- Brings helium from a hose coupling to the refrigerator of a cryopump. All distances run outward from the refrigerator's port face, along the tube's axis.
- Inner end: a flange with a socket 19.35 mm in diameter, from 6 to 10 mm.
- Outer end: a half-inch self-sealing coupling, 27 mm across flats, with an equal socket 4 mm deep.
- Both joints are permanent and helium-tight.
- Beneath runs the pump's end plate, 13 mm below the tube's axis. It ends at 103 mm, and the coupling has to sit beyond it.
- An earth wire is tied along the tube.
- Helium at 22 bar, 28 bar at most, at room temperature. The flow is estimated at 4 g/s.
- Needed: 500 a year.

The coupling sets the length. Half its width across flats is 13.5 mm, but the end plate lies only 13 mm below the axis, so the coupling can't sit over the plate. A tube of 110 mm starts on the socket's floor at 6 mm and ends at 116 mm. The coupling overlaps it by 4 mm and so begins at 112 mm, 9 mm beyond the plate's edge.

The outside is 19.05 mm, to fit both sockets with 0.15 mm all round. The bore is 12.7 mm, the half inch of the line. At an estimated 4 g/s and 3.5 kg/m³ the helium moves at about 9 m/s.

These two diameters leave a wall of 3.175 mm. At 28 bar it carries only 2.8 × 12.7 / (2 × 3.175) = 5.6 MPa.

The material is 304 stainless, which welds to flange and coupling. Heavy-wall tube comes in this size, so the part is simply sawn to length.

CAD program (CadQuery, mm):

```python
"""Supply tube. z runs outward from its inner end, which lies 6 mm from the refrigerator's port face."""

import cadquery as cq

PIPE_D = 19.05
PIPE_BORE = 12.7
SUPPLY_L = 110

result = (
    cq.Workplane("XY")
    .circle(PIPE_D / 2)
    .circle(PIPE_BORE / 2)
    .extrude(SUPPLY_L)
)
```
